Where a ball carriage turns its balls back, the outer wall of the bend is moulded into a plastic end cap. The inner wall is this separate piece.

- Balls are 2.381 mm. Their centres follow a half circle of 2.25 mm radius, in a passage 2.7 mm across.
- The piece sits in a half-round seat in the cap, radius 1.5 and 3.6 high, centred on the bend's axis. The seat opens toward a flat steel face that later covers it.
- It must not fall out while the cap is carried to that face.
- Grease arrives at one end of the seat, against the steel face, through a duct 0.8 wide. It has to reach the balls on both sides.
- The balls are unloaded and pass at 1 m/s. Oil, up to 60 °C.
- Needed: 400,000 a year, fitted by hand.

The piece is half a spool: a half-round body with the balls' passage cut round it. The passage radius of 1.35 mm, on a path of 2.25 mm, leaves a neck of 0.9 mm radius.

Acetal slides well against steel balls and stands oil. At 400,000 a year it is injection moulded, with the flat back as the parting face.

The body's radius is 1.45 mm, which leaves 0.05 mm in the seat. Its height is 3.64 mm, or 0.04 more than the seat, so a push fit holds it until the steel face traps it.

Grease runs down a groove in the flat back, 0.8 mm wide and 0.2 deep, and out through a cross groove to both sides. The grooves run the full height and width, so the piece works either way up and the fitter need not look.

The model, in FreeCAD:

```python
"""Return guide. Half a spool: the inner wall of a turn."""

import FreeCAD as App
import Part
from FreeCAD import Vector

TURN_R = 2.25
PASSAGE_D = 2.7
DUCT_W = 0.8
DUCT_DEPTH = 0.4
GUIDE_R = 1.5
GUIDE_H = 3.6
SEAT_PLAY = 0.05
GUIDE_GRIP = 0.04  # a guide is so much higher than its seat, and stays in until the steel face traps it


def guide_oilways():
    """Oil runs down a return guide's flat back and out sideways to the balls."""
    height = GUIDE_H + GUIDE_GRIP
    down = Part.makeBox(DUCT_DEPTH / 2, DUCT_W, height, Vector(0, -DUCT_W / 2, -height / 2))
    sideways = Part.makeBox(DUCT_DEPTH / 2, 2 * GUIDE_R, DUCT_W / 2, Vector(0, -GUIDE_R, -DUCT_W / 4))
    return down.fuse(sideways).removeSplitter()


oilways = guide_oilways()
height = GUIDE_H + GUIDE_GRIP
guide = Part.makeCylinder(GUIDE_R - SEAT_PLAY, height, Vector(0, 0, -height / 2), Vector(0, 0, 1), 180)
guide = guide.rotated(Vector(0, 0, 0), Vector(0, 0, 1), -90)

# The torus has its seam on -x, clear of the guide
passage = Part.makeTorus(TURN_R, PASSAGE_D / 2).rotated(Vector(0, 0, 0), Vector(0, 0, 1), 180)
guide = guide.cut(passage).cut(oilways)

result = guide.removeSplitter()
Part.show(result)
```
